We need the beam that closes the front and the rear of a spraying drone's square centre frame; 8,000 a year in all.

Datum: middle of the outer face, x along the beam, y inward, z up.
- A cast arm root enters each end with a wing: y 3 to 10, z ±34.5, from x ±60 outward. The root's body starts at about x ±105.
- The wings have M5 threads at x ±70 and ±94, z ±20, and 6 mm pin holes at x ±82, z ±27.
- The deck lies at z +40. It needs M4 threads at x ±80, y 15; the rear latch needs them at x ±12, y 19.
- At the front, a cable sleeve for a 40 mm hole passes through at x 0, z −10.
- The battery bay begins at y 33.

At full thrust each arm puts 118 N m into the beam, in its upright plane. Expect spray and washing.

The section is constant and all the features are holes, so I extrude a box in 6063-T6, saw it to 208 mm, drill and tap it in a jig, and anodise it.

The box is 80 mm tall and 24 mm wide. Its outer web is 3 mm, which puts its inside on the wings' faces; the inner web is 2 mm. Top and bottom are 5 mm, so the M4 screws get 5 mm of thread without inserts.

The pins lie 54 mm apart in height, so 118 N m puts 2.2 kN on each. Their holes go through both webs. The M5 holes go through the outer web only, because the screws end in the wings.

The weakest section is at the 40 mm window. The flanges and what is left of the webs give about 424,000 mm⁴ there, so the stress is only about 13 MPa. That lets me put the window and the latch threads in every beam and keep one part for both ends.

CAD program (CadQuery, mm):

```python
"""Crossbeam."""

import cadquery as cq

SIDES = (1, -1)
CLEAR = {3: 3.4, 4: 4.5, 5: 5.5, 6: 6.6}
ROOT_R = 0.7
ARM_Z = 415
FRAME_HALF = 175
BEAM_HALF, BEAM_H, BEAM_W, BEAM_WALL, BEAM_INNER, BEAM_LIP = 104, 80, 24, 3, 2, 5
BEAM_SCREW_IN, BEAM_SCREW_OUT, BEAM_SCREW_RISE = 70, 94, 20
BEAM_PIN_AT, BEAM_PIN_RISE, SPRING_PIN_D = (BEAM_SCREW_IN + BEAM_SCREW_OUT) / 2, 27, 6
BEAM_WINDOW_D, BEAM_WINDOW_Z = 40, 405
DECK_SCREW_OUT, DECK_SCREW_ALONG = 160, 80
LATCH_SCREWS = [(-12, 156), (12, 156)]

LATCH_TAPS = [(x, FRAME_HALF - y) for x, y in LATCH_SCREWS]
BEAM_TAPS = [(s * DECK_SCREW_ALONG, FRAME_HALF - DECK_SCREW_OUT) for s in SIDES]


def make_side_beam():
    """A box along x with its outer web on y = 0; the pins go through both webs and carry the arm's moment."""
    cavity = (
        cq.Workplane("XY", origin=(0, BEAM_WALL, 0))
        .box(
            2 * BEAM_HALF,
            BEAM_W - BEAM_WALL - BEAM_INNER,
            BEAM_H - 2 * BEAM_LIP,
            centered=(True, False, True),
        )
        .edges("|X")
        .fillet(ROOT_R)
    )
    beam = (
        cq.Workplane("XY")
        .box(2 * BEAM_HALF, BEAM_W, BEAM_H, centered=(True, False, True))
        .edges("|X")
        .fillet(1)
        .cut(cavity)
        .copyWorkplane(cq.Workplane("XZ"))
    )
    for along in (BEAM_SCREW_IN, BEAM_SCREW_OUT):
        beam = (
            beam.rarray(2 * along, 2 * BEAM_SCREW_RISE, 2, 2)
            .circle(CLEAR[5] / 2)
            .cutBlind(-BEAM_WALL)
        )
    return (
        beam.rarray(2 * BEAM_PIN_AT, 2 * BEAM_PIN_RISE, 2, 2)
        .circle(SPRING_PIN_D / 2)
        .cutBlind(-BEAM_W)
        .copyWorkplane(cq.Workplane("XY", origin=(0, 0, BEAM_H / 2)))
        .pushPoints(BEAM_TAPS)
        .circle(4 / 2)
        .cutBlind(-BEAM_LIP)
    )


result = (
    make_side_beam()
    .copyWorkplane(cq.Workplane("XZ"))
    .pushPoints([(0, BEAM_WINDOW_Z - ARM_Z)])
    .circle(BEAM_WINDOW_D / 2)
    .cutBlind(-BEAM_W)
    .copyWorkplane(cq.Workplane("XY", origin=(0, 0, BEAM_H / 2)))
    .pushPoints(LATCH_TAPS)
    .circle(4 / 2)
    .cutBlind(-BEAM_LIP)
)
```
